- Holds one long edge of a foam air-inlet mat against the inside of a cabinet door; one rail above the mat, one below.
- The mat is 540 wide, 400 high and 12 thick. Once the support grid is off, which four M6 nuts hold to the door, it is bowed by hand to go in and out, with no tools.
- Datum: mat centre, on the door's inner face. The door is 1.2 mm steel and gets its powder coat after the rails are on.
- Air slots in the door reach 180 above and below the datum and must stay uncovered.
- A support grid behind the mat reaches 185 above and below, and must lie between the rails.
- Air drawn through the door must not leak round the mat's edge.
- Load: only the mat's own spring and a light air pressure.
- 800 a year.

A Z section does the whole job: a foot on the door, a wall beside the mat and a lip over its edge. It is cut by laser and folded from 1 mm DC01, 540 mm long like the mat. The 16 mm foot points away from the mat, so a spot welder reaches it, and the rail is then coated with the door.

The lip stands 10 mm off the door. The 12 mm mat is squeezed by 2 mm there, which seals the edge yet still lets a hand tuck it in.

The lip is 14 mm wide. With the wall at 200 mm from the centre, it ends at 186 mm: clear of the air slots at 180 mm, and 1 mm clear of the grid at 185 mm.

The model, in CadQuery:

```python
"""Mat rail, drawn as the upper one.

The origin is on the door's inner face, at the wall's side toward the mat, 200 above the mat's centre.
y points away from the mat, z into the cabinet.
"""

import cadquery as cq

MAT_W = 540
MAT_LIP, MAT_GRIP = 14, 10  # the rails squeeze the mat's edges by a sixth

t = 1  # sheet thickness
r = t  # inside radius of the bends

# The section of a folded sheet: along one face, then back along the other
rail = (
    cq.Workplane("YZ")
    .workplane(offset=-MAT_W / 2)
    .moveTo(-MAT_LIP, MAT_GRIP)
    .lineTo(-r, MAT_GRIP)
    .tangentArcPoint((0, MAT_GRIP - r), relative=False)
    .lineTo(0, r + t)
    .tangentArcPoint((r + t, 0), relative=False)
    .lineTo(16, 0)
    .lineTo(16, t)
    .lineTo(t + r, t)
    .tangentArcPoint((t, t + r), relative=False)
    .lineTo(t, MAT_GRIP - r)
    .tangentArcPoint((-r, MAT_GRIP + t), relative=False)
    .lineTo(-MAT_LIP, MAT_GRIP + t)
    .close()
    .extrude(MAT_W)
)

result = rail
```
